A wafer oven's 350 °C chamber hangs in the cabinet frame by the flat face that its door seals on; 120 are needed a year. From the centre of the 610 x 630 mm mouth, a 1.2 mm liner of that inside size joins the back, two door seals press 14 to 28 and 34 to 48 mm outside the mouth, a 10 mm water pipe runs behind between them, and a lock tongue 3 mm wide and 16 mm high enters at x 200, z -441. M5 threads in the frame lie at x ±419 (z -400, -150, 100, 350), in a 40 mm top tube at z 464 (x 0, ±360) and at z -548 (x ±180, ±360, the outer pair shared with apron brackets); chamber and load weigh 170 kg, a saddle that slides on the cabinet's deck 880 mm behind the face carries their back end, the bare chamber is craned in by this face and an ear on top of its rear wall, and the cabinet leaves 852 mm of width and 484 mm above centre.

Seals, liner and water pipe all meet on one face, so I make it a single flat sheet of 3 mm stainless 304, cut by laser. It stands the heat and welds to liner and pipe without a change of metal.

- **Outline:** 851 x 1051.5 mm, which fits between the cabinet's flanges and reaches the frame on all four sides.
- **Mouth:** 610 x 630 mm, flush with the inside of the liner. Nothing interrupts the two seal tracks round it.
- **Screw holes:** fifteen of 6.5 mm. They give an M5 screw 0.75 mm all round, for the scatter of a welded frame. Thirteen hold the chamber alone. The saddle takes part of the weight, so they bear less than 170 x 9.81 / 13 = 128 N each; without it, the chamber's overhang would pull on them far harder.
- **Tongue slot:** 12 x 24 mm, which leaves at least 4 mm round the tongue with the door shut. The door's swing takes less than 1 mm of that.
- **Lifting:** two 14 mm holes at x ±270, z 464 take shackles, and the ear on the rear wall takes a third. Slung by the two alone, the chamber would tip and its back would drop. The top tube covers them once the chamber is in.

The model, in build123d:

```python
"""Front plate, modelled lying down.

The origin is the centre of the mouth, on the face that the door seals on. The text's z is y here, and z points to the door.
The heights among the constants count from the floor, with the mouth's centre at CHAMBER_Z.
"""

from build123d import *

ROOMY = {4: 5.5, 5: 6.5, 6: 8}
WIDTH = 900
HEIGHT = 1605
SKIN = 1
LINER_T = 1.2
SIDE_X = WIDTH / 2
FACE_Y = 93  # the face that the door seals on
RETURN = 24  # side panels' flanges round the frame
INFILL = WIDTH - 2 * RETURN - 1  # roof, front plate and rear panels lie between them
TUBE = 40
BRACKET_T = 3
POST_X = SIDE_X - SKIN - TUBE / 2
PLATE_T = 3  # front plate and rear wall of the chamber
FRAME_Y = FACE_Y + PLATE_T
FRONT_Y = FRAME_Y + TUBE / 2
TOP_Z = HEIGHT - SKIN - TUBE / 2
DECK_T, SILL_Z = SKIN, 572
RAIL_HOLES = (-360, -180, 0, 180, 360)  # M5 along each cross rail
POST_HOLES = (220, 470, 720, 970, 1220, 1470)
INNER_ROW = POST_X - 10
PAN_Y = 81
SWITCH_X = 200
TONGUE_DROP = 18
TONGUE_SLOT = (12, 24)
LOCK_PAD = 6
LINER_W = 610
LINER_H = 630
CHAMBER_Z = 1120
CASED_H = LINER_H + 2 * LINER_T
SHACKLE_HOLE = 14
SHACKLES_APART = 540
WOOL = 100
DECK_Z = CHAMBER_Z - CASED_H / 2 - WOOL - DECK_T
UP = (0, 0, 1)
FRONT = (0, -1, 0)
BACK = (0, 1, 0)
SIDES = (-1, 1)
CUT = Mode.SUBTRACT


def at(x, y, z, way=UP):
    """A place whose z looks that way; on an upright face its y is up."""
    return Location(Plane((x, y, z), x_dir=(1, 0, 0) if way[2] else (-way[1], way[0], 0), z_dir=way))


def mouth(y):
    """On the chamber's axis, looking to the door."""
    return at(0, y, CHAMBER_Z, FRONT)


ENDS, THIRDS, QUARTERS = RAIL_HOLES[::4], RAIL_HOLES[::2], RAIL_HOLES[1::2]
CHAMBER_SCREWS = [*[at(s * INNER_ROW, FACE_Y, z, FRONT) for s in SIDES for z in POST_HOLES[2:]],
                  *[at(x, FACE_Y, TOP_Z, FRONT) for x in THIRDS], *[at(x, FACE_Y, SILL_Z, FRONT) for x in QUARTERS]]
BRACKET_SCREWS = [at(x, FACE_Y - BRACKET_T, SILL_Z, FRONT) for x in ENDS]
DOOR_LOCK = at(SWITCH_X, FRONT_Y + 1, DECK_Z - LOCK_PAD)
TONGUE = at(SWITCH_X, PAN_Y, DOOR_LOCK.position.Z - TONGUE_DROP, BACK)


def holes(home, places, d, depth=8):
    """Holes along the screws or fittings at these places, in a piece that stands at home."""
    with Locations(*[home.inverse() * place for place in places]):
        Cylinder(d / 2, 2 * depth, mode=CUT)


low, high = SILL_Z - TUBE / 2, HEIGHT - SKIN - 0.5
with BuildPart() as plate:
    with BuildSketch():
        with Locations((0, (low + high) / 2 - CHAMBER_Z)):
            Rectangle(INFILL, high - low)
        RectangleRounded(LINER_W, LINER_H, LINER_T, mode=CUT)
        with Locations((SWITCH_X, TONGUE.position.Z - CHAMBER_Z)):
            RectangleRounded(*TONGUE_SLOT, 2, mode=CUT)
        with Locations((0, TOP_Z - CHAMBER_Z)), GridLocations(SHACKLES_APART, 1, 2, 1):
            Circle(SHACKLE_HOLE / 2, mode=CUT)  # for shackles; the frame's top tube covers them
    extrude(amount=-PLATE_T)
    holes(mouth(FACE_Y), CHAMBER_SCREWS + BRACKET_SCREWS, ROOMY[5])

result = plate.part
```
